- Job: brace the corner between an upright and a cross member of a gantry that straddles a crop row.
- Datum: the inside corner, where the upright's face and the cross member's underside meet at 90 degrees. Both are 40 mm square steel tubes in one plane.
- The cross member is 750 mm long between uprights and carries up to 1,962 N at its middle. Half of that can pass through this brace, about 1,400 N along it.
- Crop space starts 150 mm in from the upright and 160 mm below the cross member. A 28 mm conduit also runs along the underside of some braces.
- Outdoors; permanent joint.
- 300 a year.

A brace at 45 degrees serves both members equally and needs one saw angle. I use 40 mm square S235 tube, so its sides are flush with the members it joins and the welds run round plain edges.

It reaches 185 mm along each member. That leaves 380 mm of the 750 mm cross member unsupported, while the crop's corner is still 88 mm from the brace's lower face, enough for the conduit. The cut piece is 262 mm on its long side and 182 mm on its short one.

The force hardly matters: 1,400 N on about 227 mm² is 6 MPa, so a 1.5 mm wall is enough. A flat gusset plate would be as strong in its plane but floppy across it, and the tube is stiff both ways.

The part in FreeCAD (millimetres):

```python
"""Knee. The origin is the middle of the brace, not the inside corner: x runs along the tube, and the corner lies at y = KNEE_L / 2, 110.8 away on the short side."""

import math
import FreeCAD as App
import Part
from FreeCAD import Vector

TUBE, TUBE_WALL, TUBE_R = 40, 2, 3
TRUSS_WALL = 1.5  # rails and braces; posts and cross rails, which bend, have the full wall
KNEE_REACH = 185  # along post and cross rail, to the knee's far edge
KNEE_L = KNEE_REACH * math.sqrt(2) - TUBE


def corner_r(wall):
    return TUBE_R * wall / TUBE_WALL


def rounded_bar(length, side, radius):
    bar = Part.makeBox(length, side, side, Vector(-length / 2, -side / 2, -side / 2))
    along = [e for e in bar.Edges if abs(e.Length - length) < 1e-6]
    return bar.makeFillet(radius, along)


def square_tube(length, side=TUBE, wall=TUBE_WALL):
    outer = rounded_bar(length, side, corner_r(wall))
    inner = rounded_bar(length, side - 2 * wall, corner_r(wall) - wall)
    return outer.cut(inner)


points = [
    Vector(-KNEE_L / 2 - TUBE, -TUBE, -TUBE),
    Vector(KNEE_L / 2 + TUBE, -TUBE, -TUBE),
    Vector(KNEE_L / 2 - TUBE, TUBE, -TUBE),
    Vector(TUBE - KNEE_L / 2, TUBE, -TUBE),
]
outline = Part.Face(Part.makePolygon(points + points[:1]))
knee = square_tube(KNEE_L + 2 * TUBE, wall=TRUSS_WALL)
knee = knee.common(outline.extrude(Vector(0, 0, 2 * TUBE)))

result = knee
Part.show(result)
```
